Join a gearmotor to the spindle below it, in line. Both shafts are 15 mm in diameter, and each has a 5 × 5 × 16 mm parallel key sunk 3 mm deep.

Datum is the shoulder at the foot of the spindle's stub. The stub rises 22 mm from there. The motor's shaft starts at 23 mm and continues upward, and the gearmotor's centring rim comes down to 46 mm. The spindle bearing's inner ring, 27 mm across, is level with the shoulder; its outer ring must not be touched. A circlip in the surrounding bore leaves 33 mm clear.

Torque is 15 N m, with peaks of 30 N m in either direction at 20 r/min. The joint must slide together blind as the gearmotor is lowered. It is enclosed but may see damp. We build 150 machines a year.

A plain keyed sleeve suits two coaxial shafts at this speed, and the motor's shaft simply drops into it. It is turned from C45 and blackened against damp.

The length is 45 mm. It rests on the spindle's shoulder and ends 1 mm below the gearmotor's rim, so it is held endways without a screw. The 15.02 mm bore slides on both shafts, and 0.5 mm chamfers lead them in.

One keyway, 5 mm wide, is broached right through, so both keys share it. It reaches 9.8 mm from the axis, 0.3 mm clear of the keys. At 30 N m a key pushes with 30 / 0.0075 = 4 kN on about 2 × 11 mm, or 182 N/mm², which C45 bears.

An outside diameter of 25 mm leaves 2.4 mm of steel at the keyway's corners. It also keeps the sleeve within the bearing's inner ring and well clear of the circlip.

CAD program (CadQuery, mm):

```python
"""Coupling."""

import cadquery as cq

LEAD_IN = 0.5
STUB_D = 15
KEY_W = 5
KEY_HUB = 2.3
COUPLING_D, COUPLING_L = 25, 45

coupling = (
    cq.Workplane("XY")
    .circle(COUPLING_D / 2)
    .circle((STUB_D + 0.02) / 2)
    .extrude(COUPLING_L)
    .faces("<Z or >Z")
    .edges()
    .chamfer(LEAD_IN)
)
keyway = cq.Workplane("XY").box(STUB_D / 2 + KEY_HUB, KEY_W, COUPLING_L, centered=(False, True, False))

result = coupling.cut(keyway)
```
